This is the fixed core of an in-wheel drive: motor inside, wheel bearings outside. 80 a year.

All lengths run outboard from its mounting face, in mm.
- Mounting: a plate with an 85 spigot; four M5 screws at ±36, ±44.
- The turning rim's lip, bore 127, passes round the edge by the mounting face and should run 0.5 clear.
- Pressed-on seal sleeve, bore 100, from 8 to 23.5.
- Two wheel bearings, bore 95, at 24 to 37 and 53 to 66. They slide on and must be kept from coming off outboard.
- Stator 85 across, bonded in, from 35 to 58; its windings, 81 across, reach 63.5.
- Rotor bearing 28 × 8, from 65. The shaft enters from the mounting face with a 20 mm gear already on its end.
- Three pressed 8 mm planet pins on a 31.5 radius, 500 N each at peak. The planets run from 76.5 on.

A kerb puts 4.2 kN on the wheel, 58 out. The motor heats the housing to 80 °C.

Bearings of 95 mm bore outside and a stator of 85 inside leave a wall of 5 mm. That is ample: the kerb's moment at the flange is 4.2 kN × 58 mm = 244 N m, about 5 MPa in the ring there. The seats for bearings, sleeve and stator are all round and on one axis, so I turn it from 6061 bar, which also carries the stator's heat away.

The flange is 126 across and 8 thick, which gives the rim's lip its 0.5 mm gap. The stator slides in from the flange and stops on a 1 mm step. The far end is a 10 mm wall, which holds the pins and the rotor bearing. A 24 mm hole through it lets the 20 mm gear pass and still leaves a lip behind the bearing.

A circlip groove, 91.5 mm across, keeps the wheel bearings on. It lies over the solid end wall, where it doesn't weaken the thin tube. The pin holes are reamed, and the seats are masked when the rest is anodised.

The model, in OpenSCAD:

```openscad
// Motor housing. z points outboard from the middle of the tyre, so the mounting face lies at z = -58.

$fn = 192;
eps = 0.01;

MODULE = 1;
SUN_TEETH = 18;
PLANET_TEETH = 45;
PLANET_R = MODULE * (SUN_TEETH + PLANET_TEETH) / 2;
PLANETS = 3;
PLANET_BEARING = [8, 16, 5];
SLEEVE_BORE = 100;
ROTOR_SEAT = 28.02;
UPRIGHT_D = 126;
// Turned steps: [diameter, start, end]
HOUSING_OUTSIDE = [[UPRIGHT_D, -58, -50], [SLEEVE_BORE + 0.08, -50, -34], [94.98, -34, 17]];  // s6: the sleeve stays tight to -20 C; g6: the standing inner rings slide on
HOUSING_INSIDE = [[85.05, -58, 0], [83, 0, 7], [ROTOR_SEAT, 7, 15], [24, 15, 17]];
HOUSING_GROOVE = [91.5, 8, 11.15];
HOUSING_SCREW_PITCH = [72, 88];
SIDES = [1, -1];

function reversed(points) = [for (i = [len(points) - 1 : -1 : 0]) points[i]];

// The [radius, z] outline of turned steps, with every outside corner chamfered.
function stepped(steps, edge = 0.5, bore = false) =
    let (way = bore ? -1 : 1, last = len(steps) - 1)
    [
        for (k = [0 : last], inward = [1, -1])
            let (
                d = steps[k][0],
                z = steps[k][inward > 0 ? 1 : 2],
                other = k - inward,
                rise = other < 0 || other > last ? 2 * edge : way * (d - steps[other][0]) / 2,
                c = min(edge, rise / 2),
                chamfer = [[d / 2 - way * c, z], [d / 2, z + inward * c]]
            )
            each (c <= 0.1 ? [[d / 2, z]] : inward > 0 ? chamfer : reversed(chamfer))
    ];

// Half section of a turned piece.
module section(outside, inside, groove) {
    difference() {
        polygon(concat(stepped(outside), reversed(stepped(inside, bore = true))));
        translate([groove[0] / 2, groove[1]])
            square([5, groove[2] - groove[1]]);
    }
}

module housing() {
    difference() {
        rotate_extrude()
            section(HOUSING_OUTSIDE, HOUSING_INSIDE, HOUSING_GROOVE);

        for (x = SIDES, y = SIDES)
            translate([x * HOUSING_SCREW_PITCH[0] / 2, y * HOUSING_SCREW_PITCH[1] / 2, HOUSING_OUTSIDE[0][1] - eps])
                cylinder(r = 2.5, h = 10);  // M5

        for (k = [0 : PLANETS - 1])
            rotate([0, 0, 360 * k / PLANETS])
                translate([PLANET_R, 0, HOUSING_OUTSIDE[2][2] - 12])
                    cylinder(d = PLANET_BEARING[0], h = 12 + eps);
    }
}

housing();
```
